A robot's shoulder has a belt drive in its left side that must be covered against fingers and dust, in a white that matches the painted casting; 300 a year. Places are given as millimetres forward of the upright axis on which the shoulder turns, and up from the top of the ring that carries it. The casting ends in a flat rim 4 mm wide that runs round two lobes, one of 52 mm radius at (2, 84) and one of 57 mm at (100, 158), with hollows of 30 mm radius between them, and has M4 threads 9 mm deep at (−45, 90), (30, 46), (82.5, 97) and (36, 158). Pulleys stand 15 mm above the rim, and a neighbouring machine leaves 25 mm above it as the shoulder swings past.

The cover is a shell 19 mm high. With a wall of 2.5 mm its inside lies 16.5 mm above the rim, 1.5 mm over the pulleys, and its outside keeps at least 6 mm from the machine it passes.

Its outline follows the rim as drawn, so the joint has no step by design. The rim's edge stays as cast, though, and may stray from the cover's by half a millimetre or more, which will show. The top edge is bevelled by 9 mm and rounded, which takes the corner off where the shoulder sweeps furthest out.

Four M4 × 16 cap screws sit in pockets 8.5 mm wide that open through the cover's side. Their seats are 9 mm above the rim, so the screws enter the casting by 7 mm and their heads stay below the top. The pockets' walls are 2.5 mm as well, which avoids sink marks.

ABS is injection moulded in colour and needs no paint. All walls lean outward toward the rim, so core and cover part in a straight pull.

CAD program (build123d, mm):

```python
"""Left shoulder cover.

z = 0 lies on the rim, and z points away from the casting. x runs forward as in the brief, but y runs down:
the cover is drawn as the right one and then mirrored, so a height of 84 lies at y = -84.
"""

import math
from functools import cache
from types import SimpleNamespace as Sizes
from build123d import *

CLEAR = {2.5: 2.9, 3: 3.4, 4: 4.5, 5: 5.5, 6: 6.6, 8: 9, 10: 11}
COUNTERBORE = {2.5: 5, 3: 6.5, 4: 8, 5: 10, 6: 11}
POCKET_DRAFT = 0.035
J2_X = 100
J2_Z = 158
RIM_Y = 72
COVER_Y = 91
COVER_WALL = 2.5
COVER_BEVEL = 9
COVER_SEAT = 9
J2_R, LOBE_R = 57, 52
SHOULDER = Sizes(bottom=10, floor=18, top=122, back=-68, front=62, motor=(2, 84), boss=(-94, 16, 35, 80), lug=(8, 20), lid=(92, 92), lid_x=-13, lid_screws=(80, 80), hatch=(62, 68), clamp=(46, 117, 37))
SHOULDER_CHEEK = [(*SHOULDER.motor, LOBE_R), (90, 63, -30), (J2_X, J2_Z, J2_R), (9, 180, -30)]
SHOULDER_SCREWS = [(-45, 90, 172), (30, 46, 305), (82.5, 97, 288), (36, 158, 141)]  # x, z and the way that the notch opens


def turn(angle):
    return Rot(0, 0, angle)


def tangent(first, second):
    """The ends of the straight by which an outline runs from one circle to the next."""
    (a, ra), (b, rb) = ((Vector(x, y), r) for x, y, r in (first, second))
    angle = math.atan2((b - a).Y, (b - a).X) - math.acos((ra - rb) / (b - a).length)
    out = Vector(math.cos(angle), math.sin(angle))
    return a + out * ra, b + out * rb


def outline(circles, inset=0):
    """The face inside an outline of circles and their common tangents."""
    rounds = [(x, y, r - inset) for x, y, r in circles]
    if len(rounds) == 1:
        return Face(Wire.make_circle(rounds[0][2], Plane(Vector(rounds[0][:2]))))
    lines = [tangent(a, b) for a, b in zip(rounds, rounds[1:] + rounds[:1])]
    edges = []
    for (p, q), (start, _) in zip(lines, lines[1:] + lines[:1]):
        edges += [Edge.make_line(p, q), Edge.make_tangent_arc(q, q - p, start)]
    return Face(Wire(edges))


SIDEWAYS = Plane(origin=(0, 0, 0), x_dir=(1, 0, 0), z_dir=(0, -1, 0))


def prism(circles, rows, across=True, edge=0):
    """An outline lofted through rows of (height, inset): along y if across, else along z. edge rounds both ends."""
    planes = [SIDEWAYS.offset(-h) if across else Plane.XY.offset(h) for h, _ in rows]
    with BuildPart() as body:
        loft([plane.location * outline(circles, inset) for plane, (_, inset) in zip(planes, rows)], ruled=True)
        if edge:
            layers = body.edges().group_by(Axis.Y if across else Axis.Z)
            fillet(layers[0] + layers[-1], edge)
    return body.part


def section(points, plane=Plane.XY):
    """A polygon of points (x, y); a third number breaks that corner, and a negative one rounds it."""
    with BuildSketch() as sketch:
        Polygon(*(p[:2] for p in points), align=None)
        for x, y, size in (p for p in points if len(p) == 3):
            corner = sketch.vertices().sort_by_distance((x, y))[0]
            chamfer(corner, size) if size > 0 else fillet(corner, -size)
    return plane.location * sketch.face()


def turned(points):
    """A body of revolution about z, from its half section of (radius, z)."""
    with BuildPart() as body:
        revolve(section(points, Plane.XZ), Axis.Z)
    return body.part


def place(tool, places, mode=Mode.ADD):
    with Locations(*places):
        add(tool, mode=mode)


def notches(places, d, seat, height):
    """The pockets in a cover's edge in which its screw heads lie; each opens along the x of its place."""
    pocket = prism([(0, 0, d / 2), (20, 0, d / 2 + 3)], [(seat, 0), (height + 1, (seat - height) * 0.06)], across=False)
    place(pocket, places, Mode.SUBTRACT)


def bosses(places, d, wall, seat, height):
    """What carries those pockets inside the cover."""
    r = d / 2 + wall
    place(prism([(0, 0, d / 2 + 0.3), (20, 0, d / 2 + 3)], [(-2, 0), (seat, -(seat + 2) * POCKET_DRAFT)], across=False), places, Mode.SUBTRACT)
    place(prism([(0, 0, r), (20, 0, r + 3)], [(seat - wall, 0), (height + 1, (seat - height) * 0.06)], across=False), places, Mode.SUBTRACT)


def cover_screws(screws):
    return [Pos(x, y) * turn(a) for x, y, a in screws]


def bevelled(circles, wall=0):
    """The body of a side cover, or with wall the room in it. z = 0 is the shoulder's rim; both start 1 below it, and cover_outside cuts the body off there."""
    high, knee = COVER_Y - RIM_Y, COVER_Y - RIM_Y - COVER_BEVEL
    rows = [(-1, wall), (knee - 0.4 * wall, wall + 0.4), (high - wall, COVER_BEVEL + 0.4 * wall)]
    with BuildPart() as body:
        add(prism(circles, rows, across=False))
        layers = body.edges().group_by(Axis.Z)
        fillet(layers[2] + layers[4], 4 - wall)
    return body.part


def cover_outside(body, screws, m, seat, height):
    with BuildPart() as cover:
        add(body)
        split(bisect_by=Plane.XY)
        notches(cover_screws(screws), COUNTERBORE[m] + 0.5, seat, height)
    return cover.part


def cover_room(body, screws, m, wall, seat, height):
    with BuildPart() as room:
        add(body)
        bosses(cover_screws(screws), COUNTERBORE[m] + 0.5, wall, seat, height)
        place(turned([(0, -1), (CLEAR[m] / 2 + 0.1, -1), (CLEAR[m] / 2, seat), (0, seat)]), cover_screws(screws))
    return room.part


def cover_halves(outer, inner, screws, m, wall, seat, height):
    """A moulded cover as its outer body and the room that its core leaves."""
    return cover_outside(outer, screws, m, seat, height), cover_room(inner, screws, m, wall, seat, height)


def moulded(outside, room):
    with BuildPart() as cover:
        add(outside)
        add(room, mode=Mode.SUBTRACT)
    return cover.part


def side_cover(circles, screws):
    return cover_halves(bevelled(circles), bevelled(circles, COVER_WALL), screws, 4, COVER_WALL, COVER_SEAT, COVER_Y - RIM_Y)


@cache
def right_shoulder_cover():
    return side_cover(SHOULDER_CHEEK, SHOULDER_SCREWS)


def left_shoulder_cover():
    return [mirror(half, about=Plane.XZ) for half in right_shoulder_cover()]


result = moulded(*left_shoulder_cover())
```
